A forklift's fork carrier, a flat steel plate, is screwed to a round upright housing that swings with it. Two of these parts, one above the other, make the flat seats on the housing.

Measured from the housing's axis, the carrier's back lies at 115. The housing is a steel tube of 150 outside diameter. The two seats are 190 apart in height, middle to middle. Each takes two M16 x 30 screws, 22 to each side of the middle, of which 21 mm comes through the carrier.

With 1,000 kg on the forks, the upper seat is pulled off the housing with 32 kN, and the lower one is pressed on. The screws come out when a bent carrier is replaced, so the threads must last. 240 a year.

Each screw of the upper seat holds 16 kN, about 102 MPa in an M16. What matters here is thread depth and a weld that can't peel.

A solid block of S355 gives both. It is 104 wide and 50 high, flame-cut from 50 mm plate with a hollow of 75 mm radius that fits round the housing. The block wraps the tube on both sides of the screws, so the weld runs close to the line of pull along its upper and lower edges.

At the middle the block is 40 mm deep, and about 43 at the screws. That has room for 26 mm of thread and the drill's point without breaking through to the tube. The screws engage 21 mm, 1.3 times their diameter, which stands repeated use. A flame-cut edge 50 mm high can be half a millimetre out of square, and welding shifts the blocks further, so the front of each is cut 3 mm proud. Once both are welded to the housing, their fronts are milled flat in one setting, to 115 from its axis. The holes are then drilled in a jig and tapped.

The part in CadQuery (millimetres):

```python
"""Carrier pad."""

import math
import cadquery as cq

SIDES = (-1, 1)
PITCH = {4: 0.7, 6: 1, 8: 1.25, 10: 1.5, 12: 1.75, 16: 2, 20: 2.5}  # ISO 261 coarse threads
HOUSING_D = 150
CARRIER_T = 25
CARRIER_FACE = -140
CARRIER_BACK = CARRIER_FACE + CARRIER_T
CARRIER_PAD_T = 50
CARRIER_SCREW_X = 22


def tapped(d, depth):
    """A tapped blind hole with a drill's point, from the origin along +y."""
    pitch = PITCH[d]
    r = core(d, pitch) / 2
    drill_depth = depth + 3 * pitch
    tip = drill_depth + r / math.tan(math.radians(59))
    return (
        cq.Workplane("XY")
        .polyline([(0, 0), (d / 2, 0), (d / 2, depth), (r, depth), (r, drill_depth), (0, tip)])
        .close()
        .revolve(360, (0, 0, 0), (0, 1, 0))
    )


def core(d, pitch):
    """The tap drill."""
    return math.ceil(round((d - pitch) * 10, 1) - 0.5 * (d == 12)) / 10


pad = (
    cq.Workplane("XY", origin=(0, CARRIER_BACK, 0))
    .box(2 * 52, -58 - CARRIER_BACK, CARRIER_PAD_T, centered=(True, False, True))
    .cut(cq.Workplane("XY").circle(HOUSING_D / 2).extrude(CARRIER_PAD_T, both=True))
)
for s in SIDES:
    pad = pad.cut(tapped(16, 26).translate((s * CARRIER_SCREW_X, CARRIER_BACK, 0)))

result = pad
```
